Needed: 1,200 tracks a year for the carriages of a linear axis, each carrying a row of 4 mm balls at about 4.15 mm pitch. The track lies in an aluminium seat 8 high, 3.3 deep and 92 long, with the ball centres 4.1 mm from the seat's back, and the seat's edges are rolled over its front corners to hold it. Balls enter and leave at both ends from plastic turns; the worst-loaded one presses with about 370 N, and the load may point up or down.

Point loads from balls call for hard steel, so this is a 100Cr6 bar, milled, hardened and ground. It is 91.9 long, 7.92 high and 3.5 thick, which puts its face 0.6 behind the ball centres.

The groove is a gothic arch. Each flank has a radius of 2.08, 0.52 of the ball's diameter, and touches at 45°, so one row takes load both up and down. A relief 1.5 wide separates the flanks and leaves 1.7 of steel behind it.

Balls must not meet a sharp edge as they take up load. At each end the flanks fall back by 0.3, easing to 0.03 after 1.5 mm and to nothing after 7.

Both front corners are bevelled by 1.4. The rolled aluminium lies on those bevels and presses the bar into its seat, with no screw hole through hardened steel.

CAD program (build123d, mm):

```python
"""Slider raceway, drawn lying on its back: x runs along it, z = 0 is the seat's back, the groove faces +z, and its height in the carriage runs along y."""

import math
from build123d import *

BALL = 4  # the grade is chosen at assembly for a light preload
SLIDER_RACE_T = 3.5
RACE_H = 7.92
RACE_BEVEL = 1.4  # on both front edges of a raceway, for the lips that are rolled down on it
RACE_GAP = 0.6  # from the ball centres to a raceway's face
GROOVE_R, GROOVE_REACH, CONTACT_ANGLE = 0.52 * BALL, BALL / 2 + 0.005, 45  # each flank's radius, and its distance from the ball centres where they touch
GROOVE_SHIFT = (GROOVE_R - GROOVE_REACH) * math.sin(math.radians(CONTACT_ANGLE))  # of a flank's centre, across and outward
RUN_IN = [(0, 0.3), (1.5, 0.03), (7, 0)]  # bell mouth and crown at each end of a groove: distance from the end, and how far the flanks fall back
RELIEF_W = 1.5
SLIDER_RELIEF = 2.4


def mirrored(half):
    return half + [(-u, *rest) for u, *rest in reversed(half)]


SLIDER_L = 92


def shape(corners):
    if sum(a[0] * b[1] - a[1] * b[0] for a, b in zip(corners, corners[1:] + corners[:1])) < 0:
        corners = corners[::-1]
    with BuildSketch() as sketch:
        Polygon(*[c[:2] for c in corners], align=None)
        for u, v, *radius in corners:
            if radius:
                fillet(sketch.vertices().sort_by_distance((u, v, 0))[0], radius[0])
    return sketch.sketch


def groove_flank(length):
    """A flank of the gothic arch along its own axis, as (x, radius)."""
    end = [(length / 2 - x, GROOVE_R + back) for x, back in RUN_IN]
    return [(-x, r) for x, r in end] + end[::-1]


SLIDER_RACE_L = SLIDER_L - 0.1
length = SLIDER_RACE_L
thickness = SLIDER_RACE_T
relief = SLIDER_RELIEF

ball_z = thickness + RACE_GAP
with BuildPart() as bar:
    with BuildSketch(Plane.YZ):
        add(shape(mirrored([(RACE_H / 2, 0), (RACE_H / 2, thickness - RACE_BEVEL), (RACE_H / 2 - RACE_BEVEL, thickness)])))
        with Locations((0, ball_z)):
            Rectangle(RELIEF_W, 2 * relief, mode=Mode.SUBTRACT)
    extrude(amount=length / 2, both=True)
    for side in (1, -1):
        centre = (0, -side * GROOVE_SHIFT, ball_z + GROOVE_SHIFT)
        with BuildSketch(Plane(origin=centre, x_dir=(1, 0, 0), z_dir=(0, 1, 0))):
            add(shape([(-length / 2, 0), *groove_flank(length), (length / 2, 0)]))
        revolve(axis=Axis(centre, (side, 0, 0)), revolution_arc=90, mode=Mode.SUBTRACT)

result = bar.part
```
